This is the fixed jaw of one-handed pruning shears: it cradles live stems up to 15 mm while a blade slides across its flat face, and its tang carries one handle. Take the pivot as origin, jaws along +y. Shut, the blade's edge is an arc of 48.9 mm radius about (-32.5, 19.3), and it opens 35 degrees toward -x. A 7.95 mm pivot stud with flats 6 mm apart, facing ±y, must not turn in the hook. A stop pin with a 3.5 mm shank sits at (-9.4, -13.4) and takes 2.3 kN; an M4 screw sits at (-14.5, -24.5). The handle's tapered socket spans x = -10.9 to -19.7 at y = -48 and -13.3 to -19.4 at y = -82; its height follows the hook. The hand pulls with 300 N at y = -110. Outdoor use, oiled; 200,000 a year.

The hook needs a blunt edge that holds the stem, and a tang that carries 300 N. I blank it from C45 strip, harden it, grind both faces flat for the blade, then blacken and oil it.

The throat is a 27 mm arc that curves round the stem, so the blade cannot push it out toward the tip. Its edge keeps a 2 mm land under the sliding face, with a steep bevel below.

The tang runs to y = -100, close to the hand, and narrows as the bending moment falls. Beside the screw hole it is about 10 mm deep. With 4 mm thickness, 25 N·m gives about 400 MPa there. Unhardened C45 would yield at about that stress.

The pivot hole has flats 6.1 mm apart, 0.1 mm over the stud, and is punched with the outline. The pin's 3.6 mm hole has its centre 5.4 mm from the edge, 1.5 diameters, and is drilled.

The part in CadQuery (millimetres):

```python
"""Hook. Its sliding face is z = 0."""

from math import copysign, cos, radians, sin, tan
import cadquery as cq

HOOK_T = 4
BORE = 8
BORE_PLAY = 0.05
KEY_AF = 6
KEY_PLAY = 0.1
SCREW_AT = (-14.5, -24.5)
FASTENER_HOLE = 4.2
PIN_AT = (-9.4, -13.4)
PIN_HOLE = 3.6
EDGE_CENTRE = (-32.5, 19.3)
EDGE_R = 48.9
POINT_R = 0.4
BACK_CENTRE, BACK_R, BACK_FROM, BACK_TO, BEAK_R = (-26, 19), 46.9, -14, 56.5, 0.8
RELIEF, RELIEF_FROM, RELIEF_W = 12, -12, 6  # the hook's face falls away behind the blade's edge
THROAT_CENTRE, THROAT_R, THROAT_FROM, THROAT_TO = (-14.5, 29), 27, -40, 63  # the hook's concave edge
THROAT_BEVEL, THROAT_LAND, THROAT_BEVEL_FROM = -55, 2, -30
HOOK_LEFT = [(-1, 11, 4), (-11.5, 7, 8), (-13, -5, 6), (-19.8, -15, 3)]
HOOK_RIGHT = [(-7, -22, 2), (-3, -12, 3), (7, -9, 10), (16.3, 2, 10), (18, 8, 0.5)]
TANG_END = -100
TANG = [(19.7, -46, 0), (19.2, TANG_END, 2), (13.5, TANG_END, 2), (13.3, -82, 20), (10.9, -48, 10), (9.7, -25.3, 3)]  # seats in the socket's taper


def polar(centre, radius, angle):
    return centre[0] + radius * cos(radians(angle)), centre[1] + radius * sin(radians(angle))


def upright(at, angle):
    """A vertical plane through this point, its x axis at this angle."""
    return cq.Plane(origin=(*at, 0), xDir=(*polar((0, 0), 1, angle), 0), normal=(*polar((0, 0), 1, angle - 90), 0))


def xy(corners):
    return [corner[:2] for corner in corners]


def round_corners(sketch, corners):
    for x, y, radius in corners:
        if radius:
            sketch = sketch.vertices(cq.selectors.NearestToPointSelector((x, y, 0))).fillet(radius).reset()
    return sketch


def bevel(centre, radius, start, z, angle):
    """What is ground off along an arc: the top of a convex edge or, at a negative angle, the underside of a concave one."""
    way, slope = copysign(1, angle), tan(radians(angle))
    return (
        cq.Workplane(upright(centre, start))
        .polyline([(radius + way, z - slope), (radius + way, z + way * HOOK_T), (radius - HOOK_T / slope, z + way * HOOK_T)])
        .close()
        .revolve(100, (0, 0, 0), (0, 1, 0))
    )


def flatted(diameter, across_flats):
    """A round with two flats, which face along y."""
    flats = cq.Workplane("XY").rect(2 * diameter, across_flats).extrude(-HOOK_T)
    return cq.Workplane("XY").circle(diameter / 2).extrude(-HOOK_T).intersect(flats)


def hook_outline():
    root, tip = polar(BACK_CENTRE, BACK_R, BACK_FROM), polar(BACK_CENTRE, BACK_R, BACK_TO)
    beak, throat = polar(THROAT_CENTRE, THROAT_R, THROAT_TO), polar(THROAT_CENTRE, THROAT_R, THROAT_FROM)
    rear = HOOK_LEFT + [(-x, y, radius) for x, y, radius in TANG] + HOOK_RIGHT
    outline = (
        cq.Workplane("XY")
        .moveTo(*root)
        .threePointArc(polar(BACK_CENTRE, BACK_R, (BACK_FROM + BACK_TO) / 2), tip)
        .lineTo(*beak)
        .threePointArc(polar(THROAT_CENTRE, THROAT_R, (THROAT_FROM + THROAT_TO) / 2), throat)
        .polyline(xy(rear), includeCurrent=True)
        .close()
    )
    corners = rear + [(*tip, BEAK_R), (*beak, BEAK_R), (*throat, BEAK_R), (*root, POINT_R)]
    return round_corners(cq.Sketch().face(outline.val()), corners)


def key_hole():
    return flatted(BORE - BORE_PLAY + KEY_PLAY, KEY_AF + KEY_PLAY)


RELIEF_Z = -RELIEF_W * tan(radians(RELIEF))

hook = (
    cq.Workplane("XY")
    .placeSketch(hook_outline())
    .extrude(-HOOK_T)
    .cut(key_hole())
    .pushPoints([SCREW_AT])
    .hole(FASTENER_HOLE)
    .pushPoints([PIN_AT])
    .hole(PIN_HOLE)
    .cut(bevel(EDGE_CENTRE, EDGE_R + RELIEF_W, RELIEF_FROM, RELIEF_Z, RELIEF))
    .cut(bevel(THROAT_CENTRE, THROAT_R, THROAT_BEVEL_FROM, -THROAT_LAND, THROAT_BEVEL))
)

result = hook
```
